Inside a drone's body, each arm's load has to travel from the coupling at the body's edge to a block in the central frame. This piece is that link.

Distances are from the aircraft's centre, along the arm.
- The block has a 50.3 mm bore from 317 mm, where it has a stop, to 363 mm. A 4 mm pin comes in from above at 327 mm.
- The coupling's spigot is 46.6 mm across and reaches in to 518 mm. Its shoulder is at 571 mm, with a 3 mm fillet in front of it. A 4 mm pin comes in from the side at 541 mm, on the left as one looks outward.
- The body's skin has a 54 mm hole here, at 567 mm, and must not be touched.
- Power leads run through the middle.
- The rotor lifts at 1,425 mm: 172 N throughout a loaded flight, 364 N at full thrust.
- 320 a year.

The leads need a hollow piece and both neighbours are round, so this is a tube: 6061-T6, 50 mm outside with a 1.5 mm wall. It bonds into the block with 0.15 mm of adhesive all round, and over the spigot with 0.2 mm. At rest it clears the skin by 2 mm.

The worst section is at the block's outer face: 364 N × 1,062 mm / 2,690 mm³ = 144 MPa, about half of yield. In loaded hover it is 68 MPa. That figure matters more, because it is there on every flight with vibration on top.

The gap to the skin is too small under load. The skin lies 204 mm beyond the block, and at full thrust the tube bends 364 × 204² × (3 × 1,062 − 204) / (6 × 69,000 × 67,300) = 1.6 mm there. That leaves 0.4 mm for the frame's own give and the skin's tolerance. Before this is built, the skin's hole must grow from 54 to 57 mm, which leaves 1.9 mm.

The tube is 251 mm long. It starts on the block's stop and ends at 568 mm, where the fillet begins. Each pin has one 4.1 mm hole through one wall. The outer hole is at the side, where lift causes almost no bending stress. Sawing and a drill jig are all it needs.

The model, in CadQuery:

```python
"""Spar. z runs outward along the arm from the tube's inner end, 317 mm from the aircraft's centre; -x is up, and +y is left as one looks outward."""

import math
import cadquery as cq

PIN_HOLE = 4.1
MOUTH = 567
ROOT_GAP = 4
BLOCK_IN = 315
BLOCK_L = 48
BLOCK_STOP = 2
BLOCK_PIN_X = -12
SPAR_D, SPAR_WALL = 50, 1.5
ROOT_FILLET = 3
ROOT_PIN_AT = -30
BLOCK_AT = BLOCK_IN + BLOCK_L / 2
ROOT_AT = MOUTH + ROOT_GAP
SPAR_IN, SPAR_OUT = BLOCK_IN + BLOCK_STOP, ROOT_AT - ROOT_FILLET


def sin(degrees):
    return math.sin(math.radians(degrees))


def cos(degrees):
    return math.cos(math.radians(degrees))


def radial(z, degrees):
    """The plane on a round piece's axis at that height, with its normal pointing out at that angle."""
    return cq.Plane(origin=(0, 0, z), xDir=(0, 0, 1), normal=(cos(degrees), sin(degrees), 0))


def side_hole(body, z, degrees, d, reach):
    """A hole through one wall of the round piece."""
    return body.cut(cq.Workplane(radial(z, degrees)).circle(d / 2).extrude(reach))


def tube(d, wall, length):
    return cq.Workplane("XY").circle(d / 2).circle(d / 2 - wall).extrude(length)


SPAR_HOLES = [(BLOCK_AT + BLOCK_PIN_X - SPAR_IN, 180), (ROOT_AT + ROOT_PIN_AT - SPAR_IN, 90)]  # z and angle: for the block's pin and the spigot's

spar = tube(SPAR_D, SPAR_WALL, SPAR_OUT - SPAR_IN)
for z, angle in SPAR_HOLES:
    spar = side_hole(spar, z, angle, PIN_HOLE, SPAR_D)

result = spar
```
